Design the inner enclosure that keeps dirt from a robot's driven wheel out of the bay with its electronics. All positions start at the axle's centre in the tyre's middle plane. The tyre is 190 × 46 mm with 14 mm edge radii; it rises 3 mm and drops 6 mm on a lever whose outer face is 31.5 mm inboard. A 16 mm axle runs inboard. Two chassis arms, 14 mm wide and 10 mm thick, have their undersides 7 mm above the axle, with 4.8 mm holes 106 mm fore and aft. The bottom cover's opening is 235 mm long, starts 30 mm inboard and has 20 mm corners. An outer guard stands on the same arms and is held through the same holes; its skirt begins 9.5 mm outboard, is hollow to 28.4 mm outboard at its lower edge and ends 37 mm below the axle. The part is out of sight, carries only itself and goes in from below. Yearly need: 160.

With the tyre moving up and down, the box must follow its shape closely without touching. I print it in PA12 and leave it bare, because nobody sees it. Printing gives the curved clearance, walls and screw wells in one piece.

The 2.4 mm walls follow the cover's opening with 1 mm to spare at each end. The 5 mm floor lies ahead of and behind the tyre. It is cut to the tyre's outline at its lowest position, plus 3 mm, so the gap stays small and the tread still can't rub. The floor continues inside the guard's skirt, to 24.5 mm outboard, and closes the skirt's two ends from below.

The axle passes through a slot 21 mm wide, open at the top. The box can therefore be pushed up round an axle that is already fitted, and 2.5 mm remains below the axle when the wheel is down.

Two 12 mm posts meet the chassis arms. Their 8.6 mm wells leave 3 mm under each screw head, so one screw goes through box and arm into the guard. Notches in the inboard corners let the arms in.

The part in build123d (millimetres):

```python
"""Wheel box. Walls the wheel off from the bay.

x runs outboard from the robot's middle and z up from the floor; the axle's centre in the tyre's middle plane lies at (153.5, 0, 95).
"""

from build123d import *

WALL = 3
SEAM = 0.15
SIDES = (1, -1)
X = Vector(1, 0, 0)
Z = Vector(0, 0, 1)
GUARD_X0 = 124
GUARD_X1 = 183
GUARD_R = 116
GUARD_HEM = 58
GUARD_EDGE = 26
GUARD_SKIRT_X, NOTCH_ROUND, BOX_WALL, BOX_FLOOR, BOX_GAP, BOX_OPEN = 163, 20, 2.4, 5, 3, 164  # the wheel box inside the guard's skirt, and its gap to the tyre
WHEEL_D = 190
WHEEL_W = 46
TYRE_EDGE = 14
AXLE_D = 16
WHEEL_X, AXLE_Z = (GUARD_X0 + GUARD_X1) / 2, WHEEL_D / 2
CHASSIS_Z = 102
CHASSIS_T = 10
CHASSIS_TOP = CHASSIS_Z + CHASSIS_T
GUARD_BOSS_Y = 106
OUTRIGGER_W = 14
WHEEL_DROP = 6
BELOW = (Align.CENTER, Align.CENTER, Align.MAX)
CLEAR = {2.2: 2.6, 2.5: 2.9, 2.9: 3.4, 3: 3.4, 3.5: 4, 4: 4.5, 4.2: 4.8, 5: 5.5, 6: 6.6, 8: 9}


def spot(point, up=Z):
    """A place whose z points out of the work."""
    return Plane(point, z_dir=up).location


def spots(points, z=0, up=Z):
    return [spot((x, y, z), up) for x, y in points]


def grid(across, along, x=0, y=0):
    return sorted({(x + a * across / 2, y + b * along / 2) for a in SIDES for b in SIDES})


def sunk(places, depth):
    return [place * Pos(0, 0, -depth) for place in places]


def bores(places, d, depth):
    with Locations(*places):
        Cylinder(d / 2, depth, align=BELOW, mode=Mode.SUBTRACT)


def bosses(places, d, depth, mode=Mode.ADD):
    with Locations(*places):
        Cylinder(d / 2, depth, align=BELOW, mode=mode)


def block(x0, x1, y0, y1, z0, z1, mode=Mode.ADD):
    with Locations(((x0 + x1) / 2, (y0 + y1) / 2, (z0 + z1) / 2)):
        Box(abs(x1 - x0), abs(y1 - y0), abs(z1 - z0), mode=mode)


def windows(rows, z0, z1):
    """Cuts rounded windows (x, y, width, length, corner radius) from z0 to z1."""
    with BuildSketch(Plane.XY.offset(z0)) as cut:
        for x, y, width, length, radius in rows:
            with Locations((x, y)):
                RectangleRounded(width, length, radius)
    extrude(cut.sketch, z1 - z0, dir=Z, mode=Mode.SUBTRACT)


inside, end, top, left = GUARD_X0 + BOX_WALL, GUARD_SKIRT_X - 2 * SEAM, CHASSIS_TOP - 0.5, (Align.MIN, Align.CENTER)
length, corner, seats = 2 * GUARD_R + 1, NOTCH_ROUND - 0.5, spots(grid(0, 2 * GUARD_BOSS_Y, WHEEL_X), CHASSIS_Z)
with BuildPart() as box:
    with BuildSketch(Plane.XY.offset(GUARD_HEM)):
        with Locations((GUARD_X0, 0)):
            RectangleRounded(GUARD_R, length, corner, align=left)
            Rectangle(end - GUARD_X0, 2 * length, align=left, mode=Mode.INTERSECT)
    extrude(amount=top - GUARD_HEM)
    windows([(inside + GUARD_R / 2, 0, GUARD_R, length - 2 * BOX_WALL, corner - BOX_WALL)], GUARD_HEM + BOX_FLOOR, top)
    with BuildSketch(Plane.XY.offset(GUARD_HEM)):
        with Locations((WHEEL_X, 0)):
            RectangleRounded(WHEEL_W + BOX_GAP, 2 * (GUARD_R - WALL - 1), GUARD_EDGE - WALL - 1)  # the floor reaches on inside the guard's skirt
    extrude(amount=BOX_FLOOR)
    block(inside, GUARD_X1, -BOX_OPEN / 2, BOX_OPEN / 2, GUARD_HEM, top, Mode.SUBTRACT)
    with BuildSketch(Plane.XY.offset(AXLE_Z - WHEEL_DROP)):
        with Locations((WHEEL_X, 0)):
            RectangleRounded(WHEEL_W + 2 * BOX_GAP, WHEEL_D + 2 * BOX_GAP, TYRE_EDGE + BOX_GAP)
        split(bisect_by=Plane.XZ)
    revolve(axis=Axis((0, 0, AXLE_Z - WHEEL_DROP), X), mode=Mode.SUBTRACT)  # round the tyre at its lowest
    bosses(seats, 12, CHASSIS_Z - GUARD_HEM)
    bores(seats, CLEAR[4.2], WALL)
    bores(sunk(seats, WALL), 8.6, CHASSIS_Z)
    for s in SIDES:  # for the outriggers
        block(0, end, s * (GUARD_BOSS_Y - OUTRIGGER_W / 2 - 4), s * (GUARD_BOSS_Y + OUTRIGGER_W / 2 + 0.5), CHASSIS_Z, top, Mode.SUBTRACT)
        block(0, GUARD_X0 + corner, s * GUARD_BOSS_Y, s * length, CHASSIS_Z, top, Mode.SUBTRACT)
    with BuildSketch(Plane.YZ.offset(GUARD_X0)):
        with Locations((0, AXLE_Z - WHEEL_DROP + AXLE_D)):
            SlotCenterToCenter(2 * AXLE_D, AXLE_D + 5, rotation=90)
    extrude(amount=BOX_WALL, mode=Mode.SUBTRACT)

result = box.part
```
